Design the shaft of a stepper motor. All positions count from its output tip.
- Coupling: 6.35 mm diameter with a flat 5.8 mm across, 15 mm long from the tip. The motor's pilot face is at 21 mm.
- Bearings: two, bore 8 mm, from 24.6 to 31.6 mm and from 68.1 to 75.1 mm, pressed on.
- Rotor: two steel cores with 9 mm bores, between 35.1 and 64.6 mm, pressed on. Between them sits a brittle magnet ring with a 9.3 mm bore, magnetised along the axis, so the cores are opposite poles.
- The rotor's outside is ground true to the bearings after pressing; its running gap is 0.075 mm.
- Loads: 75 N radial at 2.6 mm, 15 N axial, 1.1 N m torque.
- Overall length: at most 78 mm.
- Yearly number: 200,000.

The two cores are opposite magnetic poles, and this part joins them. Ordinary steel would short the magnet, so the shaft is turned from non-magnetic 303 stainless.

Diameters rise toward the middle, from 6.35 to 8 to 9 mm, so each piece slides freely to its own seat. The core seat is 9.05 mm, knurled to carry the torque, with a 1 mm taper at each end to start the cores. It still clears the magnet's bore by 0.12 mm a side.

Bending stress peaks at the step to the front journal, at 21.8 mm: 75 N × 19.2 mm / 25.1 mm³ = 57 MPa. An R0.5 fillet eases the corner, and the step is hidden just inside the pilot.

Both ends have 60° centre holes. Journals and output end are ground on them, and later the rotor too, so all run on one axis. Total length is 76 mm.

The part in build123d (millimetres):

```python
"""Shaft."""

from build123d import *

PILOT_H = 1.6
OUTPUT_D, OUTPUT_L = 6.35, 21  # the length counts from the pilot
FLAT_ACROSS, FLAT_L, STEP_IN, STEP_R = 5.8, 15, 0.8, 0.5  # set-screw flat; the journal begins just inside the pilot
FRONT_L = 10
STACK_L = 34.5
EDGE = 0.3
CORE_L = 13.5
MAGNET_T = 2.5
SEAT_D, SEAT_PRESS, SEAT_LEAD = 9, 0.05, 1
BEARING_BORE = 8
JOURNAL_PRESS = 0.004
SHAFT_L, CHAMFER = 76, 0.5
CENTRE_D, CENTRE_DRILL, CENTRE_DEPTH = 2.8, 1.5, 3
ROTOR_L = 2 * CORE_L + MAGNET_T
MIDDLE_AT = FRONT_L + STACK_L / 2
ROTOR_AT = MIDDLE_AT - ROTOR_L / 2
TIP_AT = -PILOT_H - OUTPUT_L
STEP_Z = OUTPUT_L + STEP_IN
SEAT_FROM = ROTOR_AT - TIP_AT
SEAT_TO = ROTOR_AT + ROTOR_L - TIP_AT
SUB = Mode.SUBTRACT

output, journal, seat = OUTPUT_D / 2, (BEARING_BORE + JOURNAL_PRESS) / 2, (SEAT_D + SEAT_PRESS) / 2
with BuildPart() as shaft:
    with BuildSketch(Plane.XZ):
        Polygon((0, 0), (output - CHAMFER, 0), (output, CHAMFER), (output, STEP_Z),  # NEMA 23 shaft
                (journal - EDGE, STEP_Z), (journal, STEP_Z + EDGE), (journal, SEAT_FROM),  # 608 journal, k5
                (seat, SEAT_FROM + SEAT_LEAD), (seat, SEAT_TO - SEAT_LEAD),  # knurled core seat
                (journal, SEAT_TO), (journal, SHAFT_L - EDGE), (journal - EDGE, SHAFT_L), (0, SHAFT_L), align=None)
        fillet(vertices().sort_by_distance((output, STEP_Z))[0], STEP_R)
    revolve(axis=Axis.Z)
    with Locations((FLAT_ACROSS - output, 0, 0)):
        Box(OUTPUT_D, OUTPUT_D, FLAT_L, align=(Align.MIN, Align.CENTER, Align.MIN), mode=SUB)
    # Centre holes for grinding
    with Locations(Rot(180, 0, 0), Pos(0, 0, SHAFT_L)):
        CounterSinkHole(CENTRE_DRILL / 2, CENTRE_D / 2, CENTRE_DEPTH, 60)

result = shaft.part
```
